- The last stop of a robot's turning base. A lug on the turret tips it from one end of a slot to the other, which lets the turret turn nearly full circle.
- Datum: the pivot, a fixed 16 mm dowel lying radially, 146 mm from the turret's axis.
- The slot is 31 mm wide. Its top edge is 48 mm above the pivot and 71 mm long; its floor is 22 mm below.
- The lug's underside passes 86 mm above the pivot; the turret's underside turns at 145 mm.
- A buffer sleeve, 3 mm thick and 60 long, is pulled over the upper end.
- The drive can push with 1650 N m, which must leave no damage. A crash brings 1.25 kJ; the part may then be scrapped but must not break.
- Dusty hall; 300 a year.

Two loads pull opposite ways: stay straight under the drive, but bend and swallow energy in a crash. Soft S355 round bar does both, sawn, faced to 151 mm, chamfered and cross-drilled.

At 30 mm diameter it leans 22° each way in the slot. The drive's push is 1650/0.146 = 11.3 kN, or 12.2 kN square to the leaning pin, about 28 mm along it from the slot's edge. That gives 340 N m and 130 MPa, well under half of yield. S355 this thick yields at 345 MPa, so in a crash the full plastic moment is 30³/6 × 345 = 1.55 kN m, and 1.25 kJ bends it by about 46°, or less as the steel hardens. A hardened pin could snap instead.

The 16.5 mm cross hole sits at the pivot, where bending has died away. The pin reaches 16 mm below it, and the chamfered corner swings just clear of the floor. The upper end stands 135 mm above, well past the lug's underside.

The model, in FreeCAD:

```python
"""Stop pin."""

import FreeCAD as App
import Part
from FreeCAD import Vector

STOP_PIN = 30
STOP_PIN_ENDS = (-16, 135)
STOP_DOWEL = (16, 60)

STOP_PIN_HOLE = Part.makeCylinder((STOP_DOWEL[0] + 0.5) / 2, STOP_PIN + 2, Vector(-STOP_PIN / 2 - 1, 0, 0), Vector(1, 0, 0))

low, high = STOP_PIN_ENDS
part = Part.makeCylinder(STOP_PIN / 2, high - low, Vector(0, 0, low))
part = part.makeChamfer(1, [e for e in part.Edges if isinstance(e.Curve, Part.Circle)])
part = part.cut(STOP_PIN_HOLE)

result = part
Part.show(result)
```
